- In a robot's wrist, this part takes the drive from an idler gear and hands it to a bought mitre gear, which turns it through 90°.
- Datum: where its axis meets the driven shaft's axis; positions along its own axis, in mm.
- Idler: module 1, 36 teeth, 7 wide, from 15 to 22, 30 mm away. The ratio from the idler must be 1.5 up.
- Mitre gear: bore 10, back face at −24, front at −8, with an M4 set screw at −18.5.
- Ball bearings 10 × 19 × 5 at −29 to −24 and at 24 to 29. Their inner rings are 12.9 across.
- The other mitre gear's teeth come within 8 mm of this axis.
- 5,200 rpm, 1 N m peak, in grease.
- 600 a year.

A ratio of 1.5 from 36 teeth means 24 teeth, which also gives the 30 mm centre distance. At 1 N m each tooth carries 83 N, about 35 MPa in bending, so module 1 is ample. The flanks run at 6.5 m/s for the robot's life, and that is why the steel is 16MnCr5, case hardened.

Gear and shaft are one piece: turned, hobbed, hardened, then ground on the journals. There is no joint between them to slip or run out.

The shaft is 12.5 mm thick between its journals. That clears the other mitre gear's teeth by almost 2 mm, and at 24 it bears on the bearing's inner ring alone. The journals are 10 mm with a light grip. The mitre gear slides on from the far end, its bearing follows, and its set screw bites on a flat 0.3 mm deep.

The part in CadQuery (millimetres):

```python
"""Twist cross gear."""

import math
import cadquery as cq

LEAD = 0.5  # chamfer at the end of a journal, and at the mouth of a seat
TIGHT = 0.01  # of a journal in its ball bearing, k5
SHAFT_FLAT = 0.3  # depth of the flat that a set screw bears on

B6800_BORE = 10
B6800_WIDTH = 5
BACKLASH = 0.06  # of a module, on each wheel


def tooth_flank(module, teeth, backlash=BACKLASH):
    """Radius and half angle of a 20 degree involute tooth, from root to tip."""
    m, z = module, teeth
    involute = lambda a: math.tan(a) - a
    r, base = m * z / 2, m * z / 2 * math.cos(math.radians(20))
    return [(at, (math.pi / 2 - backlash) / z + involute(math.radians(20)) - involute(math.acos(min(base / at, 1)))) for at in (r - 1.25 * m, max(base, r - m), r, r + m)]


def toothed(module, teeth, low, wide):
    """A spur wheel, with a tooth on +x."""
    def flank(k, side):
        turns = [(at, 2 * math.pi * k / teeth + side * half) for at, half in tooth_flank(module, teeth)]
        return [(at * math.cos(turn), at * math.sin(turn)) for at, turn in turns]

    outline = cq.Workplane("XY", origin=(0, 0, low)).moveTo(*flank(0, -1)[0])
    for k in range(teeth):
        up, down = flank(k, -1), flank(k, 1)[::-1]
        if k:
            outline = outline.lineTo(*up[0])
        outline = (
            outline.lineTo(*up[1])
            .threePointArc(up[2], up[3])
            .lineTo(*down[0])
            .threePointArc(down[1], down[2])
            .lineTo(*down[3])
        )
    return outline.close().extrude(wide)


SPUR_MODULE = 1
SPUR_TEETH = 24
SPUR_LOW = 15
SPUR_WIDE = 7
MITRE_BACK = 24  # mounting distance

SHOULDER_D = 12.5  # bears on the inner rings only
PRESSED = B6800_BORE + TIGHT
MITRE_SET = MITRE_BACK - 5.5  # height of the set screw
END = MITRE_BACK + B6800_WIDTH

CROSS_SHAFT = [
    (0, -END),
    (PRESSED / 2 - LEAD, -END),
    (PRESSED / 2, -END + LEAD),
    (PRESSED / 2, -7),
    (SHOULDER_D / 2, -7),
    (SHOULDER_D / 2, MITRE_BACK),
    (PRESSED / 2, MITRE_BACK),
    (PRESSED / 2, END - LEAD),
    (PRESSED / 2 - LEAD, END),
    (0, END),
]

shaft = cq.Workplane("XZ").polyline(CROSS_SHAFT).close().revolve(360, (0, 0, 0), (0, 1, 0))

# On the +x side of the shaft
flat = (
    cq.Workplane("YZ", origin=(B6800_BORE / 2 - SHAFT_FLAT, 0, -MITRE_SET))
    .rect(B6800_BORE, 8)
    .extrude(1)
)

result = shaft.union(toothed(SPUR_MODULE, SPUR_TEETH, SPUR_LOW, SPUR_WIDE)).cut(flat)
```
